Holds a drone's removable arm under the belly plate. Radii are from the aircraft's centre line, on the arm's diagonal; left and right looking outward.
- The arm's axis crosses the centre line 46.8 mm below the plate's underside and rises 10° outward.
- The arm ends in a 27.96 mm sleeve, from 99 to 168 mm along that axis, with an M3 thread in its right side at 109 mm.
- Plate holes at radius 98 and 144 mm: M3 on the diagonal and 12.5 mm to either side; 3 mm dowels 6.3 mm left at 98, right at 144. The plate is 1.2 mm thick; the side holes take studs that run on up through the frame, the middle ones take screws that hold only the plate and, on top of it, the electrical socket's 2 mm plastic flange.
- An electrical socket, 18.4 mm across, drops through the plate onto the arm's axis, centred near radius 121 mm.
- A cap with a 23.5 mm spigot closes the inner end.
- Loads: 42 N upward at radius 600 mm in flight; 370 N at 459 mm in a hard landing.
- The arm is removed with hex keys.

The landing rules: 370 N × (459 − 121) mm is 125 N m. Over the 46 mm between the screw rows that is 2.7 kN. The middle screw pulls only on thin plate, so the two studs beside it take 1.4 kN each. I mill the mount from 6061 and tap it 8 mm deep, which holds several times that. The middle hole at 144 mm breaks into the bore after 7 mm: the bore must be deburred there, and the screw may enter 6 mm at most, or it would jam the sleeve.

The body is a 62 mm socket, bored 28 mm for 59 mm and then 24 mm, which leaves a stop for the sleeve and a seat for the cap. Its top is milled level, at 10° to the bore, so the plate stays flat. Two dowel holes fix its direction before any screw is tight.

The socket's walls are 2 mm. At the mouth a 12 mm band with a lug takes an M3 pinch screw, and a 1 mm sawn slit lets the band close. A side hole passes a key screw into the sleeve, so the arm can neither twist nor pull out.

A 35.6 × 27.6 mm pocket, 28 mm deep, opens the bore from above for the electrical socket. Three grooves, 0.8 mm deep, run round the sides and underside and leave 1.2 mm of wall.

The model, in CadQuery:

```python
"""Root mount."""

import cadquery as cq

PITCH = {2: 0.4, 2.5: 0.45, 3: 0.5}
CLEAR = {2: 2.4, 2.5: 2.9, 3: 3.4}  # clearance holes
LEAD_IN = 0.4
DIHEDRAL = 10
ARM_Z = 148  # where the arms' axes would meet
BELLY = 196
LOWER_T = 1.2
PLATE_Z = BELLY - LOWER_T
ROOT_TAP = 8
DOWEL_D = 3
DOWEL_IN = 4.8
DOWEL_Y = 6.3
ROOT_SCREW_R, ROOT_SCREW_Y = (98, 144), 12.5
SLEEVE_D = 28
SLEEVE_L = 76
KEY_AT = 66
ROOT_MOUTH = 158
ROOT_L = 62
STOP_L = 3
STOP_BORE = 24
MOUNT_R, MOUNT_TOP, BAND_R, BAND_L = 16, 33, 18, 12
LUG_W = 12
ROOT_LUG = 22.5
PINCH_EDGE = 3.8
SLIT_W, SLIT_SAW, SLIT_L, SLIT_DEPTH = 1, 40, 18, 32
SEAT_D = 6  # spot face for an M3 cap screw
CORNER = 5.2
ROOT_GROOVES, ROOT_GROOVE = (18, 28, 38), (4, 0.8)  # between the ribs: wide, deep
ROOT_POCKET, ROOT_POCKET_DEEP = (121, 35.6, 27.6), 28  # place, length, width


def tapped(part, points, d, depth):
    """A blind thread that runs down from each of the points on the part's workplane."""
    return (
        part.pushPoints(points)
        .circle(d / 2)
        .cutBlind(-depth)
        .pushPoints(points)
        .circle((d - PITCH[d]) / 2)
        .cutBlind(-(depth + 2 * PITCH[d]))
    )


ARM = cq.Location((0, 0, ARM_Z), (0, 1, 0), -DIHEDRAL)
ROOT = ARM * cq.Location((ROOT_MOUTH, 0, 0), (0, 0, 1), 180)  # mounts: the mouth at x = 0, the socket along +x
ROOT_SEAT = ROOT.inverse * cq.Location((0, 0, PLATE_Z))  # the level top face, in the mount's own frame
ROOT_SCREWS = [(r, y) for r in ROOT_SCREW_R for y in (ROOT_SCREW_Y, -ROOT_SCREW_Y)]
MOUNT_SCREWS = [(r, 0) for r in ROOT_SCREW_R]
DOWELS = list(zip(ROOT_SCREW_R, (DOWEL_Y, -DOWEL_Y)))


def mount_body(length):
    """Round below, flat-sided up to the seat."""
    return (
        cq.Workplane("YZ")
        .moveTo(-MOUNT_R, MOUNT_TOP)
        .lineTo(-MOUNT_R, 0)
        .threePointArc((0, -MOUNT_R), (MOUNT_R, 0))
        .lineTo(MOUNT_R, MOUNT_TOP)
        .close()
        .extrude(length)
    )


def pinch_band(lug):
    """The thicker band at the mouth, with its lug."""
    band = (
        cq.Workplane("YZ")
        .circle(BAND_R)
        .extrude(BAND_L)
        .union(cq.Workplane().box(BAND_L, 2 * MOUNT_R, MOUNT_TOP, centered=(False, True, False)))
        .union(
            cq.Workplane()
            .box(BAND_L, LUG_W, lug, centered=(False, True, False))
            .translate((0, 0, -lug))
        )
    )
    # close every inside corner to the cutter's radius
    return band.edges("|X").filter(lambda e: 1 < abs(e.Center().z) < BAND_R).fillet(CORNER)


def mount_blank(length, seat, lug):
    """Slit socket with its pinch lug, stop and key hole, cut off level at the seat."""
    above = cq.Workplane(cq.Plane(seat)).rect(2 * BELLY, 2 * BELLY).extrude(MOUNT_TOP)
    socket = (
        cq.Workplane("XY")
        .polyline(
            [
                (0, 0),
                (0, SLEEVE_D / 2 + LEAD_IN),
                (LEAD_IN, SLEEVE_D / 2),
                (length - STOP_L, SLEEVE_D / 2),
                (length - STOP_L, STOP_BORE / 2),
                (length, STOP_BORE / 2),
                (length, 0),
            ]
        )
        .close()
        .revolve(360, (0, 0), (1, 0))
    )
    slit = (
        cq.Workplane("XZ", origin=(0, 0, -SLIT_DEPTH))
        .slot2D(2 * SLIT_L + SLIT_SAW, SLIT_SAW)
        .extrude(SLIT_W / 2, both=True)
    )
    x, z = BAND_L / 2, PINCH_EDGE - lug
    thread = cq.Workplane("ZX", origin=(x, 0, z)).circle(1.5).extrude(BAND_R, both=True)
    clearance = cq.Workplane("ZX", origin=(x, 0, z)).circle(CLEAR[3] / 2).extrude(BAND_R)
    spot_face = cq.Workplane("ZX", origin=(x, LUG_W / 2, z)).circle(SEAT_D / 2).extrude(BAND_R)
    key = cq.Workplane("ZX", origin=(key_place(length), 0, 0)).circle(CLEAR[3] / 2).extrude(BAND_R)
    return (
        mount_body(length)
        .union(pinch_band(lug))
        .cut(above)
        .cut(socket)
        .cut(slit)
        .cut(thread)
        .cut(clearance)
        .cut(spot_face)
        .cut(key)
    )


def key_place(length):
    return length - STOP_L - SLEEVE_L + KEY_AT


mount = mount_blank(ROOT_L, ROOT_SEAT, ROOT_LUG)

groove = (
    cq.Workplane("YZ")
    .rect(3 * MOUNT_R, 3 * MOUNT_TOP)
    .extrude(ROOT_GROOVE[0])
    .cut(
        cq.Workplane("YZ", origin=(0, 0, MOUNT_TOP))
        .slot2D(2 * MOUNT_TOP + 2 * (MOUNT_R - ROOT_GROOVE[1]), 2 * (MOUNT_R - ROOT_GROOVE[1]), 90)
        .extrude(ROOT_GROOVE[0])
    )
)
for x in ROOT_GROOVES:
    mount = mount.cut(groove.translate((x, 0, 0)))

# room for the socket holder
pocket = (
    cq.Workplane()
    .box(*ROOT_POCKET[1:], ROOT_POCKET_DEEP, centered=(True, True, False))
    .edges("|Z")
    .fillet(CORNER)
    .translate((ROOT_POCKET[0], 0, -ROOT_POCKET_DEEP))
)
mount = mount.cut(cq.Workplane(obj=pocket.val().moved(ROOT_SEAT)))

mount = mount.copyWorkplane(cq.Workplane(cq.Plane(ROOT_SEAT)))
mount = tapped(mount, ROOT_SCREWS + MOUNT_SCREWS, 3, ROOT_TAP)
mount = mount.pushPoints(DOWELS).circle(DOWEL_D / 2).cutBlind(-(DOWEL_IN + 1))

result = mount
```
